On a washer's lift, this part carries the lead screw's nut and raises the washing head, which only stands on it. From the screw's axis (x rearward, y left) and the nut flange's upper face as z = 0: the nut has a 10.2 mm barrel and four M3 screws on a 16 mm circle. A sleeve with a 24 mm foot stands on top, with 12 to 43 N.

A fixed column, 40 mm wide, starts at x = 38 and must stop all turning, against 0.42 N m at most. An arm 38 mm wide hangs down from x = 16 to the column. An optical switch is screwed on at y = 32.15, z = 4, with M3 at x = 24.5 and 43.5. Near the top of the stroke, a home sensor's beam must be cut at x = 50.5, z = 15, on the left beside the column. Two 5 mm stop pins below, at y = ±18, take 440 N together if the motor stalls at full torque. Nothing may reach ahead of x = -15. It slides without oil; 400 are made yearly.

Since the part rubs on the column at every stroke, I make it of acetal, milled from 8 mm plate thickness plus the home flag.

Two prongs reach to x = 54 and overlap the column by 16 mm, with 0.15 mm of play a side. That play lets the nut turn by 0.16 degrees either way, which is about 1 µm of height on a 2 mm lead. The gap between the prongs opens at x = 11, clear of the hanging arm. The full motor torque puts 420 / 54 = 8 N on a prong's tip, and the 6 mm right one bears it at about 7 MPa.

The left prong is 12 mm wide, because the switch's threads go 8 mm into its side. A fin on it, 1.5 mm thick and 8 mm high, cuts the home beam.

The nut's hole is 10.8 mm, so the nut can find its place on the screw before it is tightened. In a stall the section beside that hole sees 220 N x 18 mm on 130 mm³, or about 30 MPa, roughly half of what acetal bears.

CAD program (build123d, mm):

```python
"""Lift fork. It carries the nut, the home flag and the parting sensor, and the column between its prongs keeps it from turning. The arm's sleeve
only rests on it: on a plate or a finger the head stays behind with its own weight of 12 N, and it can be lifted by hand."""

import math
from build123d import *

DECK = 77
WASH_Y = 74
BELT_X = 222
SENSOR_PITCH = 19
LIFT_RANGE = (-59.5, 1)
NUT_BORE = 10.8
NUT_CIRCLE = 16
NUT_HOLES = [(NUT_CIRCLE / 2 * math.cos(a), NUT_CIRCLE / 2 * math.sin(a)) for a in (math.radians(45 + 90 * k) for k in range(4))]
COLUMN_SIZE = (25, 40, 137)
FORK_T, FORK_NOSE, FORK_THROAT, FORK_REACH, FORK_PRONGS, FORK_PLAY = 8, 12, 11, 54, (6, 12), 0.15  # about the lead screw; the left prong is the wider
FORK_STOP = (5, 28)
FORK_Z = DECK + FORK_STOP[1] - LIFT_RANGE[0]
FORK_GAP = COLUMN_SIZE[1] / 2 + FORK_PLAY
FORK_FIN = (1.5, 8, 8)
SLIDER_X = 245
SLIDER_SIZE = (58.8, 32, 16)
SEAT_DEPTH = 1
WAY_X = SLIDER_X + SLIDER_SIZE[2]
COLUMN_X = WAY_X - SEAT_DEPTH + COLUMN_SIZE[0] / 2
PARTING_AT = (256, WASH_Y + FORK_GAP + FORK_PRONGS[1], FORK_Z + FORK_T / 2)  # the sensor on the fork that watches the arm's flag
PITCH = {3: 0.5, 4: 0.7, 5: 0.8, 6: 1, 10: 1, 12: 0.75, 16: 1}
THREAD_DEPTH = {3: 8, 4: 8, 5: 13, 6: 13}  # of blind threads
LEAD_IN = 0.4
DOWN = (180, 0, 0)
LEFT = (-90, 0, 0)
ON = (Align.CENTER, Align.CENTER, Align.MIN)
UNDER = (Align.CENTER, Align.CENTER, Align.MAX)
CUT = Mode.SUBTRACT


def hole(d, depth, lead_in=0):
    """A hole down from each current location."""
    Cylinder(d / 2, depth, align=UNDER, mode=CUT)
    if lead_in:
        Cone(d / 2, d / 2 + lead_in, lead_in, align=UNDER, mode=CUT)


def tapped(d, depth=None):
    """A blind thread, drilled three pitches deeper."""
    depth = depth or THREAD_DEPTH[d]
    hole(d, depth)
    hole(d - PITCH[d], depth + 3 * PITCH[d])


def parting_screws():
    """In the fork's coordinates."""
    return [(PARTING_AT[0] - BELT_X + side * SENSOR_PITCH / 2, PARTING_AT[1] - WASH_Y, FORK_T / 2) for side in (-1, 1)]


halves, (thick, wide, high) = [FORK_GAP + prong for prong in FORK_PRONGS], FORK_FIN
right, left = ([(-FORK_NOSE, FORK_NOSE), (half - 2 * FORK_NOSE, half), (FORK_REACH, half), (FORK_REACH, FORK_GAP), (FORK_THROAT, FORK_GAP)] for half in halves)
with BuildPart() as fork:
    with BuildSketch() as outline:
        Polygon(*[(x, -y) for x, y in right], *left[::-1], align=None)
        fillet([v for v in outline.vertices() if v.X < FORK_REACH - 1], 3.5)
        fillet(outline.vertices().group_by(Axis.X)[-1], 1)
    extrude(amount=FORK_T)
    with Locations((COLUMN_X - BELT_X, halves[1] - wide / 2, FORK_T)):
        Box(thick, wide, high, align=ON)
    with Locations(Location((0, 0, 0), DOWN)):
        hole(NUT_BORE, FORK_T, LEAD_IN)
        with Locations(*NUT_HOLES):
            hole(3, FORK_T)
    with Locations(*[Location(at, LEFT) for at in parting_screws()]):
        tapped(3)

result = fork.part
```
